A furnace door hangs in a C-shaped swing frame, and its lower corner needs bracing on the front and rear faces: two pieces a frame, 30 a year.

Datum is the inside corner, where the arm's top meets the upright's side. Both are 60 mm square steel tube of 4 wall, with 8 mm outside corner radii and flush faces. The lower arm carries the door, about 140 kg, at 520 from the upright.

On the arm's front face a cable clip is screwed on near the corner; its foot starts 18 below the arm's top edge. As the frame swings open, it passes the knob of a door clamp that has been turned aside. The knob is 63 across and centred 157 from the upright and 76 above the arm. The frame is painted and works indoors.

The door's weight pulls the corner open, so a plate across it works in tension along its free edge and can't buckle. That allows plain 5 mm S235, laser-cut and welded flat on the tubes. The same piece serves front and rear.

It reaches 255 along the arm and 120 up the upright. The bare arm then begins 265 from the load, and bends with 1,370 × 265/14,500 = 25 N/mm², where an unbraced corner would see 49.

The long edge slopes so that, seen from the front, it stays about 2 mm clear of the turned-aside knob; a full rectangle would catch it.

On the arm the plate laps only 17, which keeps it off the cable clip's foot. The gap is just 1, though, and a 4 mm weld along the lower edge would run under the foot, which sits 52 to 68 from the upright. On the front plate that edge therefore stays unwelded from 45 to 75 from the upright, 7 clear of the foot on each side; the other 225 of its 255 on the arm are welded. The model below shows no welds, so a comment there gives the unwelded stretch. On the upright it laps 48 of the 60, so its edge stays on the flat, with 4 left for the weld before the tube's rounded corner. All corners have a 3 mm radius.

The model, in CadQuery:

```python
"""Lower gusset. The origin is the inside corner; x points towards the upright, and y points down."""

import cadquery as cq

GUSSET_T = 5
GUSSET_L, GUSSET_H, GUSSET_TOES, GUSSET_SIDE_LAP, GUSSET_LAPS = 255, 120, (9, 10), 48, (17, 47)

lap = GUSSET_LAPS[0]  # on the front plate, this edge stays unwelded from x = -75 to -45, clear of the cable clip's foot

corners = [(-GUSSET_L, lap), (-GUSSET_L, GUSSET_TOES[0]), (GUSSET_TOES[1], -GUSSET_H), (GUSSET_SIDE_LAP, -GUSSET_H), (GUSSET_SIDE_LAP, lap)]

result = (
    cq.Workplane("XY")
    .polyline(corners)
    .close()
    .extrude(GUSSET_T)
    .edges("|Z")
    .fillet(3)
)
```
